- Closes the outer face of a small robot wheel and passes one screw's pull to the hub, which is thereby clamped to its coupler.
- Datum: the wheel's middle plane and axle; z outward.
- Hub: bore of radius 11.6 from z 1.5 to 10.4, with a flat ledge at z 1.5 between radius 9.8 and the bore.
- Coupler: a boss of radius 2.5 ends at z 2.7 and takes the screw.
- Screw: 2.2 x 6.5 mm tapping, head 4.2 mm wide and 1.83 high, pull about 100 N.
- The hub's outer face is at z 12.5; nothing may stand beyond it.
- It is in full view and should look like a spoked wheel.
- 12,000 a year, in a mould without slides.

The pull has to go from the middle out to the ledge, so the part is a nave, spokes and a rim, moulded in ABS. The rim has radius 11.5, 0.1 mm inside the bore, and a 1.5 mm wall that lands on the ledge.

The nave's underside is at z 3, 0.3 mm clear of the boss. If they touched, the boss would take part of the force and the hub would stay loose.

Five spokes fork into Ys and meet the rim at ten equal steps, so the ledge is pressed evenly. The five stems are 2.4 mm wide and over 3 mm deep. Each carries 20 N some 6.4 mm out from the nave, about 30 MPa in bending, so the screw must not be driven harder.

The screw's head sinks into a 6 mm well with 1.5 mm of floor under it, which leaves 4.7 mm of screw in the boss. The face is slightly dished and ends at z 10.3, below the hub's edge. A small flat on the rim keeps the gate's stub off the bore.

CAD program (CadQuery, mm):

```python
"""Wheel centre."""

import math
import cadquery as cq

FIT = 0.2  # the rim's play in the hub's bore, on the diameter
BORE_R = 11.6
WEB_T = 1.5
LEAD_IN = 0.3
DRAFT = 1
SPOKES = 5
SPOKE_W = 2.4
BRANCH_W = 0.9
FORK_R = 6.4
SPOKE_UNDER = 6
RIM_R = BORE_R - FIT / 2
RIM_WALL = 1.5
RIM_TOP = 10.3
NAVE_R = 4.2
NAVE_TOP = 9.2
WELL_R = 3
GATE_FLAT = 0.3  # keeps the gate's stub off the hub's bore
NAVE_UNDER = 3
WELL_FLOOR = NAVE_UNDER + 1.5


def lean(height):
    """What the draft takes off over a height."""
    return height * math.tan(math.radians(DRAFT))


inside = RIM_R - RIM_WALL
depth = RIM_TOP - SPOKE_UNDER

# rim and nave
centre = (
    cq.Workplane("XZ")
    .polyline([
        (inside + lean(SPOKE_UNDER), WEB_T), (RIM_R - LEAD_IN, WEB_T), (RIM_R, WEB_T + LEAD_IN),
        (RIM_R - lean(RIM_TOP - WEB_T), RIM_TOP), (inside + lean(depth), RIM_TOP), (inside, SPOKE_UNDER),
    ])
    .close()
    .polyline([
        (0, NAVE_UNDER), (NAVE_R - lean(SPOKE_UNDER - NAVE_UNDER), NAVE_UNDER), (NAVE_R, SPOKE_UNDER),
        (NAVE_R - lean(depth), RIM_TOP), (0, RIM_TOP),
    ])
    .close()
    .revolve(360, (0, 0, 0), (0, 1, 0))
)

# five Y spokes
outline = cq.Sketch().push([((NAVE_R - 0.8 + FORK_R) / 2, 0)]).rect(FORK_R - NAVE_R + 0.8, SPOKE_W)
for side in (1, -1):
    root = cq.Vector(FORK_R - 0.5, side * (SPOKE_W - BRANCH_W - 0.4) / 2)
    angle = math.radians(side * 90 / SPOKES)
    end = cq.Vector((inside + 0.4) * math.cos(angle), (inside + 0.4) * math.sin(angle))
    branch = end - root
    middle = (root + end) * 0.5
    outline = outline.push([(middle.x, middle.y)]).rect(
        branch.Length, BRANCH_W + 0.15, angle=math.degrees(math.atan2(branch.y, branch.x))
    )
outline = outline.reset().clean()
spoke = cq.Workplane("XY", origin=(0, 0, SPOKE_UNDER)).placeSketch(outline).extrude(depth, taper=DRAFT)
for i in range(SPOKES):
    centre = centre.union(spoke.rotate((0, 0, 0), (0, 0, 1), i * 360 / SPOKES))

# dished face, screw well and screw hole
dish = (
    cq.Workplane("XZ")
    .polyline([
        (0, 0), (1.2, 0), (1.2, WELL_FLOOR), (WELL_R - lean(NAVE_TOP - WELL_FLOOR), WELL_FLOOR), (WELL_R, NAVE_TOP),
        (inside + 0.3, RIM_TOP), (inside + 0.3, RIM_TOP + 1), (0, RIM_TOP + 1),
    ])
    .close()
    .revolve(360, (0, 0, 0), (0, 1, 0))
)

# a flute in each spoke
flutes = (
    cq.Workplane("XY", origin=(0, 0, NAVE_TOP - 0.4))
    .polarArray((NAVE_R + FORK_R) / 2 - 0.4, 0, 360, SPOKES)
    .slot2D(2, 0.7)
    .extrude(2)
)

# flat at the gate, with draft
gate = (
    cq.Workplane(cq.Plane(
        origin=(RIM_R - GATE_FLAT, 0, WEB_T),
        xDir=(0, 1, 0),
        normal=(math.cos(math.radians(DRAFT)), 0, math.sin(math.radians(DRAFT))),
    ))
    .rect(2 * BORE_R, 2 * BORE_R)
    .extrude(2)
)

result = centre.cut(dish).cut(flutes).cut(gate)
```
